The upper and lower skins of a drone's wing, 0.9 mm of formed plastic, meet edge to edge along the leading edge. Something must join them from inside over one bay, from the outer face of a boom rib to the middle of a rib 405 mm further out, where the next bay's joint begins. The chord shrinks from 326 to 283 mm along the way and the inner thickness from 48 to 39. One rib in between leaves the first 2.9% of the chord free. The seam sees rain, sun and the wing's twisting. 100 a year for this bay.

The skins are too thin to be bonded edge to edge, so the joint must lap both. A strip bent from flat sheet would need a forming tool, as the nose's curve tightens along the span. Sintered PA12 takes that shape without one, and its rough surface holds epoxy.

The strip wraps round the inside of the nose back to 2.56% of the chord, just short of where the rib begins. Measured along the skin, that gives a lap of about 14 mm on each skin at the inner end and 12 at the outer, more than ten times the skin's thickness.

The wall is 1 mm, about as stiff as the skins it joins. A 0.1 mm gap to the skin is left for the adhesive, and each end stops 0.3 mm short, so neighbouring strips can't push each other out of place.

The part in build123d (millimetres):

```python
"""Middle nose strip left. x runs out along the left wing from the aircraft's middle, y aft, z up; the boom rib's outer face is at x = 670."""

import math
from functools import cache
from build123d import *

GLUE = 0.1
SEAM = 0.05
PLY = 3
HARD_PLY = 6
PRINT_WALL = 1.0
WING = [(188, -31, 346, 324.5, 306, 0.156, 0.035), (1595, 53, 281, 339, 339, 0.128, 0.035), (1660, 57, 283, 344, 342, 0.123, 0.033),
        (1715, 76, 292, 351, 350, 0.118, 0.03), (1755, 116, 304, 359, 359, 0.114, 0.026), (1785, 205, 316, 368, 368, 0.112, 0.022),
        (1800, 290, 322, 374, 374, 0.14, 0.02)]
ROOT_X = WING[0][0]
RIB_X = {"root": ROOT_X + HARD_PLY / 2, "inner": 400, "inboard boom": 609, "outboard boom": 667, "aileron": 806.5, "servo": 1075, "outer": 1340, "tip": 1595.5}
SPAR_END = RIB_X["tip"] - PLY / 2
NOSE_LAP = 0.16
X = Vector(1, 0, 0)


def curve(points):
    return Edge.make_spline([Vector(p) for p in points], parameters=[k / (len(points) - 1) for k in range(len(points))])


def closed(*runs):
    """A wire of splines, joined end to start by straight lines."""
    runs, edges = [[Vector(p) for p in run] for run in runs], []
    for run, following in zip(runs, [*runs[1:], runs[0]]):
        edges += [curve(run)] if len(run) > 1 else []
        edges += [Edge.make_line(run[-1], following[0])] if (run[-1] - following[0]).length > 1e-6 else []
    return Wire(edges)


def through(rows, x):
    """The row at x, on smooth curves that never overshoot the given rows."""
    steps = [b[0] - a[0] for a, b in zip(rows, rows[1:])]
    rates = [[(v - u) / h for u, v in zip(a, b)] for a, b, h in zip(rows, rows[1:], steps)]
    k = max([0] + [i for i in range(len(steps)) if rows[i][0] <= x])

    def slope(i):
        if i in (0, len(steps)) or (i == 1 and rows is WING):  # the wing is straight out to its tip curve
            return rates[max(i - 1, 0)]
        return [2 * p * q / (p + q) if p * q > 0 else 0 for p, q in zip(rates[i - 1], rates[i])]

    t, h = (x - rows[k][0]) / steps[k], steps[k]
    return [(1 + 2 * t) * (1 - t) ** 2 * a + t * (1 - t) ** 2 * h * p + t * t * (3 - 2 * t) * b + t * t * (t - 1) * h * q
            for a, b, p, q in zip(rows[k], rows[k + 1], slope(k), slope(k + 1))]


def spread(a, b, count):
    return [a + (b - a) * k / (count - 1) for k in range(count)]


def naca(s):
    """Half the thickness of a four-digit section one thick, at s squared of the chord."""
    return 5 * (0.2969 * s - 0.126 * s ** 2 - 0.3516 * s ** 4 + 0.2843 * s ** 6 - 0.1036 * s ** 8)


def wing_point(x, s, side, grow=0):
    """On the upper (side 1) or lower (-1) skin's inner face; grow moves it outward."""
    _, le, te, z_le, z_te, thick, camber = through(WING, x)
    sweep = math.hypot(1, through(WING, x + 0.5)[1] - through(WING, x - 0.5)[1])
    u, chord = s * s, te - le
    return Vector(x, le + chord * u - grow * min(sweep, 4) * (1 - s) ** 4,
                  z_le + (z_te - z_le) * u + chord * (4 * camber * u * (1 - u) + side * thick * naca(s)) + side * (SEAM + grow))


OUTER_BAY = (RIB_X["outboard boom"] + HARD_PLY / 2, SPAR_END)


def nose_run(x, inset):
    """Round the inside of the leading edge, from the lower skin to the upper."""
    run = []
    for s in spread(-NOSE_LAP, NOSE_LAP, 13):
        p, before, after = (wing_point(x, abs(v), math.copysign(1, v), -SEAM) for v in (s, s - 0.001, s + 0.001))
        run.append(p + (after - before).normalized().cross(X) * inset)
    return run


@cache
def nose_strip(start, end):
    """Laps the skins' seam at the leading edge from inside: about 14 on each skin at the inner end, 12 at the outer."""
    with BuildPart() as strip:
        add(Solid.make_loft([closed(nose_run(x, GLUE / 2), nose_run(x, GLUE / 2 + PRINT_WALL)[::-1]) for x in spread(start + 0.3, end - 0.3, 3)]))
    return strip.part


result = nose_strip(OUTER_BAY[0], RIB_X['servo'])
```
